The plastic shell of a prosthetic forearm needs a firm anchor near the elbow. Two frame plates stand with their inner faces 48 mm apart, and each has a countersunk hole for an M4 x 10 screw, 54 mm in front of the elbow axis and 23 mm below it. The plates are 4 mm thick. From below, the shell comes up with two M4 x 16 countersunk screws, 22 mm apart across the arm; its inside face lies 31 mm below the axis and the screw heads 40 mm. A cord runs lengthwise between those screws, 33 mm below the axis. With 5 kg in the hand the shell pushes upward here with about 80 N. Volume is 20 a year.

A plain bar between the plates does this, and it also helps to hold them at their distance. The load hardly matters: 40 N at each shell screw, 13 mm from the plate, on a section weakened by a 4 mm hole gives 520 / 96 = 5 MPa. The threads set the size.

At 8 mm wide, 2 mm of metal stays on either side of an M4 thread. At 12 mm high, the end threads sit 8 mm above the foot, and the shell's screws find 7 mm of thread. The foot lies 31 mm below the elbow axis, flush with the shell's face and clear of the cord.

I mill it from 6061 bar to 48 mm. The ends are tapped 7.2 mm deep in a jig, enough for the 6 mm of screw that comes through each plate. The two threads in the foot go right through, so they are easy to clean.

The model, in build123d:

```python
"""Cross bar."""

from collections import namedtuple
from build123d import *

PITCH = {2: 0.4, 2.5: 0.45, 3: 0.5, 4: 0.7, 5: 0.8, 6: 1, 8: 1.25}
CLEAR = {2: 2.4, 2.5: 2.9, 3: 3.4, 4: 4.5, 5: 5.5, 6: 6.6}
SUNK = 2.24  # head of ISO 10642, in diameters
REAMED_LEAD = 0.3
UP = (0, 0, 1)
Drilling = namedtuple("Drilling", "kind d at along depth blind sink bore", defaults=(False, 0, None))


def clearance(m, at, along, depth, sunk=False, bore=None):
    return Drilling("drill", CLEAR[m], at, along, depth, sink=round(SUNK * m, 2) * sunk, bore=bore)


PLATE_IN = 24
CROSS_BAR_AT, CROSS_BAR, CROSS_BAR_FOOT = (54, -23), (8, 12), -31  # the shell is screwed to it
SHELL_SCREW = 4
SHELL_SCREW_SPAN = 22
SHELL_SCREW_HEAD = -40
SHELL_SCREW_HOLES = [clearance(SHELL_SCREW, (CROSS_BAR_AT[0], side * SHELL_SCREW_SPAN / 2, SHELL_SCREW_HEAD), UP, CROSS_BAR_FOOT - SHELL_SCREW_HEAD, sunk=True) for side in (-1, 1)]
CROSS_BAR_FOOT_HOLES = [Drilling("tap", SHELL_SCREW, (*hole.at[:2], CROSS_BAR_FOOT), UP, CROSS_BAR[1]) for hole in SHELL_SCREW_HOLES]
CROSS_BAR_END_HOLES = [Drilling("tap", 4, (CROSS_BAR_AT[0], side * PLATE_IN, CROSS_BAR_AT[1]), (0, -side, 0), 7.2, blind=True) for side in (-1, 1)]
ABOVE = (Align.CENTER, Align.CENTER, Align.MIN)


def chamfered(profile):
    """The corners (diameter, z) of a turned profile; a third number chamfers that corner."""
    corners = []
    for before, here, after in zip(profile[-1:] + profile[:-1], profile, profile[1:] + profile[:1]):
        spot = Vector(here[0] / 2, here[1])
        ways = [(Vector(p[0] / 2, p[1]) - spot).normalized() * here[2] for p in (before, after)] if len(here) > 2 else [Vector()]
        corners += [(2 * (spot + way).X, (spot + way).Y) for way in ways]
    return corners


def half_section(profile):
    return Face(Wire.make_polygon([(d / 2, 0, z) for d, z in chamfered(profile)]))


def pilot_depth(hole):
    """How deep the drill goes at its full size."""
    return hole.depth + (2.5 * PITCH[hole.d] if hole.kind == "tap" else 0.5 if hole.kind == "ream" else 0) * hole.blind


def pilot_d(hole):
    return round(hole.d - PITCH[hole.d], 2) if hole.kind == "tap" else (round(hole.d - 0.2, 1) if hole.d < 13 else hole.d - 0.25) if hole.kind == "ream" else hole.d


def sink_d(hole):
    """The countersink, or the lead-in of a reamed hole."""
    return hole.sink or round(hole.d + 2 * REAMED_LEAD, 1) * (hole.kind == "ream")


def drill(holes):
    """Cuts holes into the piece that is being built."""
    for hole in holes:
        top = hole.bore[0] if hole.bore else sink_d(hole) or hole.d
        profile = [(0, 0), (top, 0), *([(top, -hole.bore[1]), (hole.d, -hole.bore[1])] if hole.bore else [(hole.d, (hole.d - top) / 2)] if sink_d(hole) else []), (hole.d, -hole.depth)]
        if hole.blind and hole.kind != "drill":
            profile += [(pilot_d(hole), -hole.depth), (pilot_d(hole), -pilot_depth(hole))]
        profile.append((0, -pilot_depth(hole) - 0.3 * pilot_d(hole) * hole.blind))
        add(Solid.revolve(half_section(profile), 360, Axis.Z).moved(Location(Plane(hole.at, z_dir=-Vector(hole.along)))), mode=Mode.SUBTRACT)


with BuildPart() as bar:
    with Locations((CROSS_BAR_AT[0], 0, CROSS_BAR_FOOT)):
        Box(CROSS_BAR[0], 2 * PLATE_IN, CROSS_BAR[1], align=ABOVE)
    drill([*CROSS_BAR_END_HOLES, *CROSS_BAR_FOOT_HOLES])

result = bar.part
```
